Between a scroll pump's motor and its crankshaft sits a small flexible coupling; design the motor's half. Zero is the motor's flange face, z toward the pump. The motor gives 250 W at 1,450 rpm on a 14 mm shaft, 30 mm long, with a 5 x 5 x 25 key. The crank's half is a steel weight whose face is at z 12.5. Three 5 mm pins stand out of it on a 40 mm circle, back to z 2.5, each inside a rubber bush 12 mm across and 10 long that your part holds. All of it turns in a pocket 95 mm across. The motor goes on last, so the hub must already be fixed on its shaft and slide over the pins blind. It mustn't creep along the shaft. Yearly need: 500.

Torque is 250/(2π x 1,450/60) = 1.65 N·m, so each pin pushes its bush with 1.65/(3 x 0.02) = 27 N. That is a light load, and a plain disc does it: C45, turned, reamed and blackened, with a broached keyway.

It is 10 mm thick, the length of the bushes, and fits between the motor's face and the weight with 1.5 mm free at the motor and 1 mm at the weight. At 58 mm across it leaves 3 mm of metal outside the 12 mm bush holes.

The bore is 14.02 mm, a close sliding fit. The keyway reaches 9.3 mm from the axis, 0.3 mm over the key. The key's side carries 1.65/0.007 = 236 N.

An M5 set screw comes in from the rim, midway between two bushes, and presses on the key, so it can't mark the shaft. The hole's outer 10 mm is opened to 5.5 mm, which keeps the thread short and the screw sunk below the rim.

The model, in CadQuery:

```python
"""Drive hub. Here z starts at the hub's motor-side face, 1.5 mm from the motor's flange face."""

import cadquery as cq

CLEAR = {3: 3.4, 4: 4.5, 5: 5.5, 6: 6.6, 8: 9}
MOTOR_SHAFT = 14
KEYWAY = (5, 9.3)
DRIVE_HUB = (58, 10)
HUB_PLAY = 0.02
PIN_CIRCLE = 40
BUSH_D = 12

(across, thick), (key, reach) = DRIVE_HUB, KEYWAY

keyway = (
    cq.Workplane("XY")
    .center(reach / 2, 0)
    .rect(reach, key + HUB_PLAY)
    .extrude(thick)
)

hub = (
    cq.Workplane("XY")
    .circle(across / 2)
    .circle((MOTOR_SHAFT + HUB_PLAY) / 2)
    .polarArray(PIN_CIRCLE / 2, 60, 360, 3)
    .circle(BUSH_D / 2)
    .extrude(thick)
    .cut(keyway)
)

# Set screw, from the rim into the keyway
result = (
    hub.copyWorkplane(cq.Workplane("YZ", origin=(across / 2, 0, thick / 2)))
    .cboreHole(5, CLEAR[5], 10, depth=across / 2 - reach)
)
```
